The tilt hinge of a forearm ring turns on a 4 mm pin, and at one end this part must hold the pin's 4 × 9 × 4 mm bearing and the joint's angle sensor. It lies against a block that has M2.5 threads 12.5 mm from the hinge axis toward the ring, 1 and 8 mm from it toward the elbow; the bearing's outer face must be 5 mm outside that block. Equal gears of 32 teeth, module 0.5, drive the sensor, which has an M6 × 0.75 bush 4.5 mm long and a 19 mm can on the outside, clear of a 7 mm clip on the pin. The ring's wall comes within 18 mm of the axis, the bearing carries up to 160 N, and two parts are needed a year.

Equal gears of 32 teeth fix the sensor 32 × 0.5 = 16 mm from the hinge. Placing it toward the elbow keeps it away from the ring, and leaves 16 − 9.5 − 3.5 = 3 mm between can and clip.

A 5 mm plate suits everything at once. The bearing sits 4 mm deep from outside on a 1 mm lip with a 7.5 mm hole, flush with the face, and the sensor's bush gets its full 4.5 mm of thread. The lip keeps the bearing from moving inward.

The outline follows the two bores: 3.5 mm of metal stays beside the bearing and 2.5 mm above it. Toward the ring the plate ends 15.5 mm from the axis, short of the wall. Two 2.9 mm holes take the screws into the block.

Milling from 6061-T6 in one setting holds bearing seat and sensor thread to the gears' centre distance, which decides their backlash.

The model, in build123d:

```python
"""Sensor side plate. x = 0 is its face on the block and x = -5 its outer face; y and z start at the forearm ring's centre, with the elbow toward -z."""

from build123d import *

J9_RANGE = (-20.6, 60)
TEE_AT = (-70, -16)  # the tilt hinge, J9, from the centre of the forearm ring: y, z
NIP = 0.01
LEAD_IN = 0.3
PITCH = {2: 0.4, 2.5: 0.45, 3: 0.5, 4: 0.7, 6: 0.75}  # ISO 261; M6 is the sensors' fine thread
CLEAR = {2: 2.4, 2.5: 2.9, 3: 3.4, 4: 4.5}  # ISO 273
BEARINGS = {4: (684, 9, 4), 6: (686, 13, 5), 8: (688, 16, 5)}  # ISO 15, by bore: number, outside, width
LIP = {4: 7.5, 6: 11, 8: 14}  # hole in the shoulder behind an outer ring
POT_BUSH = 6
MODULE = 0.5
SMALL = 32
NEAR = MODULE * SMALL
PLATE = 5  # cheeks and plates that carry a sensor
TEE_R = 6
TEE_LUG = (7.5, 12)
TEE_LUG_H = 5
TEE_BLOCK_Z = (-27, -9)
TEE_PLATE_Y = -54.5
TEE_SCREWS = [(-57.5, -17), (-57.5, -24)]
X = Vector(1, 0, 0)
DOWN = (Align.CENTER, Align.CENTER, Align.MAX)
CUT = Mode.SUBTRACT


def both(half):
    return -half, half


def facing(points, out):
    return [Plane(Vector(p), z_dir=out).location for p in points]


def panel(us, vs, mode=Mode.ADD):
    with Locations((sum(us) / 2, sum(vs) / 2)):
        Rectangle(abs(us[1] - us[0]), abs(vs[1] - vs[0]), mode=mode)


def blend(sketch, radius, *corners):
    """Rounds the sketch's corners that lie nearest to the given points."""
    fillet([sketch.vertices().sort_by_distance((*corner, 0))[0] for corner in corners], radius)


def drill(points, out, diameter, depth, blind=False):
    """Holes in a face that looks toward out; a blind one ends in the drill's point."""
    with Locations(*facing(points, out)):
        Cylinder(diameter / 2, depth, align=DOWN, mode=CUT)
        if blind:
            with Locations((0, 0, -depth)):
                Cone(0, diameter / 2, 0.3 * diameter, align=DOWN, mode=CUT)


def cone_mouth(points, out, bore, mouth):
    with Locations(*facing(points, out)):
        Cone(bore / 2, mouth / 2, (mouth - bore) / 2, align=DOWN, mode=CUT)


def tap(points, out, size, depth, blind=False):
    drill(points, out, size, depth)
    if blind:
        drill(points, out, size - PITCH[size], depth + 2 * PITCH[size], blind=True)


def ream(point, out, diameter, depth):
    drill([point], out, diameter, depth)
    cone_mouth([point], out, diameter, diameter + 2 * LEAD_IN)


def bearing_seat(point, out, bore, wall, size=None):
    _, outside, width = size or BEARINGS[bore]
    drill([point], out, LIP[bore], wall)
    ream(point, out, outside - NIP, width)


with_sensor = True

way = -1 if with_sensor else 1
low = TEE_AT[1] - 8 - NEAR if with_sensor else TEE_BLOCK_Z[0]
edge = TEE_AT[0] - (8 if with_sensor else TEE_LUG[1])
corners = [(edge, TEE_BLOCK_Z[1]), (edge, low), *[(TEE_AT[0] + 8, low)] * with_sensor]
with BuildPart() as part:
    with BuildSketch(Plane.YZ) as side:
        Polygon((TEE_PLATE_Y, TEE_BLOCK_Z[1]), *corners, (TEE_PLATE_Y, TEE_BLOCK_Z[0]), align=None)
        blend(side, 5.5, *corners)
    extrude(amount=way * PLATE)
    if not with_sensor:
        with BuildSketch(Plane.YZ):
            add(side.sketch_local)
            panel((TEE_AT[0] - TEE_LUG[0], 0), both(2 * low), CUT)
            with Locations(Pos(*TEE_AT) * Rot(Z=-J9_RANGE[1])):
                panel((1 - TEE_R, -low), both(low), CUT)
        extrude(amount=-TEE_LUG_H)
    bearing_seat((way * PLATE, *TEE_AT), X * way, 4, PLATE)
    drill([(way * PLATE, *p) for p in TEE_SCREWS], X * way, CLEAR[2.5], PLATE)
    if with_sensor:
        tap([(way * PLATE, TEE_AT[0], TEE_AT[1] - NEAR)], X * way, POT_BUSH, PLATE)

result = part.part
```
